A 70 g quadcopter lands on the lower ends of its four motor pods, often on polished tables. Each pod needs something soft and non-slip under it that a customer can pull out to reach the motor, then push back.

From the floor, on the pod's axis: the pod's end face is at z 2 and is flat out to a radius of 3.8 mm. In it is a hole 5.2 mm across, which widens to 6.3 mm above z 2.9. The motor's underside closes the hole at z 3.85. From the motor a round boss 2.8 mm across hangs down to z 1.9, and two 0.8 mm leads leave it sideways at z 2.4, side by side, in one direction, through a slot in the pod 2.2 mm wide and open at the end face; they must not be pinched.

A flat fall of half a metre puts about 0.09 J into each foot. Number needed: 120,000 a year.

Grip, cushioning and a push-in fit all ask for something rubbery, so the foot is injection moulded in TPE and needs no fastener.

The pad is 6.8 mm across, within the pod's flat end, and 2 mm high, with a 1.3 mm round at the floor so that it slides over a table's edge and doesn't peel. A sleeve above it fills the 5.2 mm hole with a slight squeeze. Its barb, 6.1 mm across, springs out above the ledge at z 2.9 and holds the foot until it is pulled.

The sleeve is hollow, 3.5 mm inside, and its floor is sunk to z 1.5. That leaves 0.4 mm under the motor's boss and 1.5 mm of soft material to take a landing. A flat fall of half a metre is too much for it: stopping 0.09 J within 0.4 mm would take 225 N on average, and so small a soft pad gives that far under a few tens of newtons. The sleeve and the floor then bear on the motor, which takes part of the blow through the TPE. Before the mould is cut, try that fall with feet cast in soft polyurethane, and check the motors' bosses, their leads and their hold in the pods. A 2 mm gap in the sleeve's side lets the two leads out. The sleeve stops 0.15 mm short of the motor, so pushing the foot in doesn't lift it.

The model, in CadQuery:

```python
"""Foot."""

import cadquery as cq

WALL, DRAFT, PLAY = 0.9, 1, 0.15  # mouldings hold 0.1
POD_Z = 2
FOOT_D = 6.8
FOOT_HOLE, FOOT_RING, FOOT_BARB = 5.2, POD_Z + WALL, 0.45  # the pod's hole, the height of the ledge in it, and the barb's reach past the hole's edge
LEAD_SLOT = 2.2
MOTOR_Z = 3.85
TERMINAL_R = 1.4


def make_foot():
    """A soft pad with a barbed sleeve that snaps into the pod; the sleeve's gap, on +x, passes the motor's leads."""
    neck, barb, catch, top = FOOT_HOLE / 2 + 0.04, FOOT_HOLE / 2 + FOOT_BARB, FOOT_RING + PLAY, MOTOR_Z - PLAY
    foot = (
        cq.Workplane("XZ")
        .polyline([(0, 0), (FOOT_D / 2 - 0.15, 0), (FOOT_D / 2, POD_Z), (neck, POD_Z), (neck, catch), (barb, catch), (barb, catch + 0.15), (neck - 0.15, top), (TERMINAL_R + 0.35, top),
                   (TERMINAL_R + 0.3, POD_Z - 0.5), (0, POD_Z - 0.5)])
        .close()
        .revolve(360, (0, 0, 0), (0, 1, 0))
        .faces("<Z")
        .edges()
        .fillet(1.3)
    )
    gap = (
        cq.Workplane("XY", origin=(FOOT_D / 2, 0, POD_Z))
        .rect(FOOT_D, LEAD_SLOT - 0.2)
        .extrude(MOTOR_Z - POD_Z, taper=-DRAFT)
    )
    return foot.cut(gap)


result = make_foot()
```
